Round the sides of an engine's fan guard run eleven parallel wire hoops, 4 mm thick and 9.5 mm apart from centre to centre, and this part ties them together on the outside so that no gap opens beyond 6 mm when someone pushes with 100 N. The fan's tips pass at least 13 mm inside the hoops. Under the guard an apron lies 4.76 mm below the hoops, which limits how far the part may stand out there; each set takes five ribs in either half of its guard, or 4,000 a year.

At 4,000 a year the rib should be as plain as possible: a length of bright S235 flat bar, cut off square, resistance-welded to every hoop and coated with the guard.

- **Length, 99 mm:** ten pitches of 9.5 mm plus one wire, so it ends flush with the outer hoops. Eleven welds fix the gaps at 9.5 - 4 = 5.5 mm.
- **Section, 4 x 7.94 mm, laid flat:** it stands out 4 mm and clears the apron by 0.76 mm. On edge, at 7.94 mm, it would foul it.
- **Stiffness:** if only the two end hoops held the rib, 100 N in its middle would bend it 100 x 95³ / (48 x 210,000 x 42.3) = 0.2 mm, with 100 x 95 / 4 / 21.2 = 112 MPa. The fan is 13 mm away.

The part in CadQuery (millimetres):

```python
"""Guard rib."""

import cadquery as cq

GUARD_X = -1700
GUARD_WIRE_D = 4
HOOP_PITCH = 9.5
HOOPS = 11
HOOP_XS = [GUARD_X - 1.5 * GUARD_WIRE_D - HOOP_PITCH * k for k in range(HOOPS)]
GUARD_FLAT = (GUARD_WIRE_D, 7.94)

RIB_L = HOOP_XS[0] - HOOP_XS[-1] + GUARD_WIRE_D
length = RIB_L

result = cq.Workplane("XY").rect(*GUARD_FLAT).extrude(length)
```
